A squeeze buckle must be tied to a cloth panel strapped on the back of the thigh. The buckle's bar is 4.5 mm in diameter in a slot 52 mm wide, and lies 8 mm above the top edge of the panel, which is 86 mm wide and 138 mm high; the pull leaves upward, 5 degrees to one side of the panel's own axis and, while the wearer stands, 32 degrees out from its face. The panel is a heavy cloth lining on the thigh's side, a 3 mm core and a cloth face; the core has a slot 52 mm wide and 105 mm deep from the top edge, in line with the buckle, and the bar lies level with the core's middle. In use the pull reaches 210 N, the connection must hold 670 N static, sweat and daily flexing are normal, and 600 a year are needed.

The loop has to lead 670 N from a round bar into cloth without tearing it, so it needs width and a long seam. Polyester webbing, 50 mm wide and 1.5 mm thick, fills the 52 mm slot with 2 mm of play. Folded round the bar, each leg carries 335 N, or 335 / (50 x 1.5) = 4.5 MPa, which is little for webbing.

Both legs run 112 mm from the bar. That puts 104 mm of them on the panel, enough for a long box stitch, and still ends them 34 mm above its lower edge. The legs lie together, and part only close to the bar.

The flat length is about 235 mm. It is cut with a hot knife, which seals the ends; the selvedges stay whole.

The model, in CadQuery:

```python
"""Buckle loop. Box-stitched to the panel's lining before the face goes on.

The origin is the end of the leg next to the face, in the middle of the webbing's thickness and width.
X runs up to the bar, whose axis lies at X = 112, Z = -0.775; Z points away from the thigh.
"""

import math
import cadquery as cq

WEBBING_T = 1.5  # wide webbing
LIE = 0.05  # room between a strap and what it lies on
EASE_R = 4  # the bends where a strap steps over an edge
STRAP_W = 50
BAR_D = 4.5
BUCKLE_LOOP_L = 112

# The webbing's middle line, seen from the bar's axis
radius, leg = (BAR_D + WEBBING_T) / 2 + LIE, WEBBING_T / 2 + LIE / 2
ramp = WEBBING_T + 2
neck = -math.sqrt((radius + EASE_R) ** 2 + ramp**2 - (leg + EASE_R) ** 2)
climb = math.atan2(radius + EASE_R, ramp) - math.atan2(leg + EASE_R, -neck)


def loop(offset):
    """All that lies within the loop's middle line, set outward by offset."""
    bar_r, ease_r = radius + offset, EASE_R - offset

    def ease(angle):
        return neck + ease_r * math.sin(angle), leg + EASE_R - ease_r * math.cos(angle)

    start, middle, end = ease(0), ease(climb / 2), ease(climb)
    touch = (-bar_r * math.sin(climb), bar_r * math.cos(climb))
    return (
        cq.Workplane("XZ", origin=(BUCKLE_LOOP_L, 0, -leg))
        .moveTo(-BUCKLE_LOOP_L, leg + offset)
        .lineTo(*start)
        .threePointArc(middle, end)
        .lineTo(*touch)
        .threePointArc((bar_r, 0), (touch[0], -touch[1]))
        .lineTo(end[0], -end[1])
        .threePointArc((middle[0], -middle[1]), (start[0], -start[1]))
        .lineTo(-BUCKLE_LOOP_L, -leg - offset)
        .close()
        .extrude(STRAP_W / 2, both=True)
    )


result = loop(WEBBING_T / 2).cut(loop(-WEBBING_T / 2))
```
